Design the inner side of a toy robot's arm, including what carries it at the shoulder. The child turns the arm, and friction holds it.

Datum: shoulder axis at the arm's inner face; "in" is toward the body. The body has a plain 6.2 mm bore, from a 7 mm ring face at 0.1 in to an inner face at 3.45 in. It splits through the axis and closes round the arm's pivot. A 4.5 × 1 O-ring, centred 2.1 in, must be squeezed by 20% in that bore.

The arm's outer cover has a 1.1 mm wall and meets the plate 1.2 mm out from the datum. Half widths there, by height: 4.2 at −17.5, 4.5 from −13 to −6, 4.3 at 0, 3.6 at 2.5, 0.6 at 4.8. The hand continues below −17.5.

A child pulls the hand outward with 10 N, 22 mm from the axis. Two per toy, 400,000 a year, left and right alike.

Strength sits in the pivot: 10 N × 22 mm = 220 N·mm. The peg is therefore 6 mm, moulded in one with the 1.2 mm plate in ABS.

The O-ring wants a gap of 0.8 mm, so its groove is 6.2 − 1.6 = 4.6 mm across and 1.3 wide. This is the weakest section. With the 2.4 mm core its modulus is 8.8 mm³, and the stress is 25 MPa. The groove's corners raise that, so the pull needs a test. The core keeps the thick peg from sinking.

A 7 mm flange behind the bore, at 3.6 in, stands 0.15 mm clear of the body and can't pass the 6.2 mm bore. With 0.05 mm more at the collar, the arm has 0.2 mm of play. The ring must get over that flange, so a cone starts at 4.3 mm and leads it up. A collar round the peg's root bears on the body's ring, which keeps the painted plate from rubbing.

A 0.5 mm land, 1.3 inside the edge, places the cover for bonding. The mould parts through the peg, and one slide forms the core.

The model, in CadQuery:

```python
"""Arm plate. The arm's inner face with the shoulder peg; a low land on it locates the shell.

The origin lies on the shoulder axis at the seam with the cover, 1.2 mm out from the brief's datum; y points out, so "in" is -y, and z runs up the arm.
"""

import math
import cadquery as cq

DRAFT = 1  # degrees, on ribs, bosses and pockets
LEAN = 1.5  # degrees by which a skin leans in from its seam
FIT = 0.1  # between pieces that locate each other
ARM_ROWS = [(-22.1, 0.6, 0.7), (-21.5, 2.1, 2.5), (-20, 3.5, 3.9), (-17.5, 4.2, 4.6), (-13, 4.5, 4.6), (-6, 4.5, 4), (0, 4.3, 3.4), (2.5, 3.6, 2.8), (4.2, 2.1, 1.6), (4.8, 0.6, 0.5)]
ARM_PLATE = 1.2
WRIST = -17.5
ARM_WALL = 1.1
ARM_LAND = 0.5
PEG_D, PEG_CORE_D, PEG_L, PEG_FLANGE_D, PEG_FLANGE_T = 6, 2.4, 3.6, 7, 1
PEG_CONE_D, PEG_CONE_L = 4.3, 2  # the O-ring rolls on over this cone
RING_CORD = 1
RING_SQUEEZE = 0.2
RING_AT = 2.1
PEG_BORE_D = PEG_D + 2 * FIT
RING_GROOVE_D, RING_GROOVE_W = PEG_BORE_D - 2 * (RING_CORD - RING_SQUEEZE), 1.3


def tan(degrees):
    return math.tan(math.radians(degrees))


def about(middle, size):
    return middle - size / 2, middle + size / 2


def half_section(z, half_w, depth, full):
    """Half an outline at height z, from the seam out to depth; it leans in from the seam, for draft."""
    lean, points = tan(LEAN) * abs(depth), []
    for k in range(13):
        c, s = math.cos(k * math.pi / 12), math.sin(k * math.pi / 12)
        r = (abs(c) ** full + abs(s) ** full) ** (-1 / full)
        points.append(cq.Vector(r * c * (half_w - lean * r * s), r * s * depth, z))
    ways = [cq.Vector(-lean, way * depth, 0) * (math.pi / 12) for way in (1, -1)]
    curve = cq.Edge.makeSpline(points, tangents=ways, parameters=list(range(13)), scale=False)
    return cq.Wire.assembleEdges([curve, cq.Edge.makeLine(points[-1], points[0])])


def half_loft(rows, side, full, count=24):
    """A smooth half body through rows (z, half width, depth)."""
    rail, sections = cq.Edge.makeSpline([cq.Vector(*row) for row in rows]), []
    for k in range(count + 1):
        z, half_w, depth = rail.positionAt(k / count).toTuple()
        sections.append(half_section(z, half_w, side * depth, full))
    return cq.Solid.makeLoft(sections)


WRIST_PLANE = cq.Plane(origin=(0, 0, WRIST), xDir=(1, 0, 0), normal=(0, -tan(DRAFT), 1))

widest = max(w for _, w, _ in ARM_ROWS)
arm_inner = half_loft([(z, w, ARM_PLATE * math.sqrt(w / widest)) for z, w, _ in ARM_ROWS], -1, 3.5)
land = half_loft([(z, w - ARM_WALL - 2 * FIT, ARM_LAND) for z, w, _ in ARM_ROWS[2:-2]], 1, 2, count=10)

plate = (
    cq.Workplane(obj=arm_inner)
    .union(cq.Workplane(obj=land))
    .cut(cq.Workplane(WRIST_PLANE).rect(20, 20).extrude(-10))
)

# collar, which bears on the shoulder's ring
collar = cq.Workplane("XZ", origin=(0, -ARM_PLATE / 2, 0)).circle(PEG_FLANGE_D / 2).extrude(ARM_PLATE / 2 + FIT / 2)

groove, flange = about(RING_AT, RING_GROOVE_W), PEG_L + PEG_FLANGE_T
steps = [(PEG_D, 0), (PEG_D, groove[0]), (RING_GROOVE_D, groove[0]), (RING_GROOVE_D, groove[1]), (PEG_D, groove[1]),
         (PEG_D, PEG_L), (PEG_FLANGE_D, PEG_L), (PEG_FLANGE_D, flange), (PEG_CONE_D, flange + PEG_CONE_L), (0, flange + PEG_CONE_L), (0, 0)]
# the peg, with the O-ring's groove, its flange and its cone
peg = (
    cq.Workplane("XY")
    .polyline([(d / 2, -ARM_PLATE - along) for d, along in steps])
    .close()
    .revolve(360, (0, 0, 0), (0, 1, 0))
)

core_l = flange + PEG_CONE_L
core = cq.Solid.makeCone(
    PEG_CORE_D / 2, PEG_CORE_D / 2 - core_l * tan(DRAFT), core_l,
    cq.Vector(0, -ARM_PLATE - core_l, 0), cq.Vector(0, 1, 0),
)

result = plate.union(collar).union(peg).cut(cq.Workplane(obj=core))  # cored
```
